- Squeezes two rubber rings round the end of a quartz tube, so that the tube is sealed from below 1 Pa up to 0.3 bar gauge.
- Datum: the end face of the flange that houses the rings. Its bore is 33, opens to 35 over the first 2 mm, and ends at a shoulder 15 deep.
- In the bore lie a ring, a spacer 7 long and a second ring. The spacer's own bore of 26 opens to 32 at each end, in a 45° cone 3 deep that gives the squeezed ring room. The cord is 4 thick. The squeeze is right when 2 mm is left between each end of the spacer and the flat face opposite.
- The flange has three ears with M4 threads on a 56 mm circle.
- The tube is 25 outside, brittle, and may sag or lie slightly askew. Nothing but the rings should touch it.
- The squeeze must not depend on the fitter.
- Wiped with alcohol; the rings stay below 200 °C.
- 120 a year.

The fitter's hand must not set the squeeze, so the gland stops on the flange, metal to metal, and a nose of fixed length does the rest. The bore is 15 deep: 15 - 7 - 2 x 2 leaves 4 mm for the nose. Its diameter of 32.8 guides it in the 33 bore.

The hole is 26.8, so the tube has 0.9 mm all round. The rings hold the tube at one end of the gland's 44 mm, so it may lean by about 1° before metal meets quartz.

Three ears, 5 thick, take M4 screws into the flange and pull the face down evenly. Gas pressure hardly counts. On the ring of 364 mm² between tube and bore, 0.3 bar pushes with 11 N.

Behind the ears is a plain sleeve 40 in diameter.

I turn it from 304 bar, which needs no coating and stands the alcohol. Nose and bore are cut in one chucking, so they run true to each other. Only the ears are milled.

CAD program (FreeCAD, mm):

```python
"""Seal gland."""

import math
import FreeCAD as App
import Part
from FreeCAD import Vector

CLEAR = {3: 3.4, 4: 4.5, 5: 5.5, 6: 6.6, 8: 9}
SEAL_BORE = 33
GLAND_NOSE = 4
SEAL_PILOT = SEAL_BORE - 0.2
GLAND_D, GLAND_L, GLAND_EDGE = 40, 40, 1.5
GLAND_BORE = 26.8  # the sleeve stays clear of a tube that sags or lies askew
EAR_T, EAR_PCD, EAR_W, EAR_RING = 5, 56, 11, 46
X = Vector(1, 0, 0)


def ring(pcd, count, start=90, x=0, y=0):
    """The places on a bolt circle."""
    angles = [math.radians(start + 360 * k / count) for k in range(count)]
    return [(x + pcd / 2 * math.cos(a), y + pcd / 2 * math.sin(a)) for a in angles]


def holes(d, start, end, at=((0, 0),)):
    return [Part.makeCylinder(d / 2, end - start, Vector(start, u, v), X) for u, v in at]


def turned(profile):
    """Revolves (radius, height) points about the X axis."""
    points = [Vector(h, radius, 0) for radius, h in profile]
    face = Part.Face(Part.makePolygon(points + points[:1]))
    return face.revolve(Vector(0, 0, 0), X, 360)


def ears(start, end, first):
    """A ring with three ears for the gland screws."""
    w = EAR_W / 2
    root = math.sqrt((EAR_RING / 2) ** 2 - w ** 2)
    tip = EAR_PCD / 2

    def point(u, v, angle):
        a = math.radians(angle)
        return Vector(start, u * math.cos(a) - v * math.sin(a), u * math.sin(a) + v * math.cos(a))

    edges = []
    for angle in (first, first + 120, first + 240):
        a, b = point(root, -w, angle), point(tip, -w, angle)
        c, d = point(tip, w, angle), point(root, w, angle)
        edges += [
            Part.LineSegment(a, b).toShape(),
            Part.Arc(b, point(tip + w, 0, angle), c).toShape(),
            Part.LineSegment(c, d).toShape(),
            Part.Arc(d, point(EAR_RING / 2, 0, angle + 60), point(root, -w, angle + 120)).toShape(),
        ]
    solid = Part.Face(Part.Wire(edges)).extrude(X * (end - start))
    corners = [e for e in solid.Edges if abs(math.hypot(e.CenterOfMass.y, e.CenterOfMass.z) - EAR_RING / 2) < 0.01]
    return solid.makeFillet(3.5, corners)


r = GLAND_D / 2
gland = turned([(0, -GLAND_L), (r - GLAND_EDGE, -GLAND_L), (r, -GLAND_L + GLAND_EDGE), (r, 0), (SEAL_PILOT / 2, 0), (SEAL_PILOT / 2, GLAND_NOSE), (0, GLAND_NOSE)])
gland = gland.fuse(ears(-EAR_T, 0, 0)).removeSplitter()
gland = gland.cut(holes(GLAND_BORE, -GLAND_L, GLAND_NOSE))
gland = gland.cut(holes(CLEAR[4], -GLAND_L, 0, ring(EAR_PCD, 3, 0)))

result = gland.removeSplitter()
Part.show(result)
```
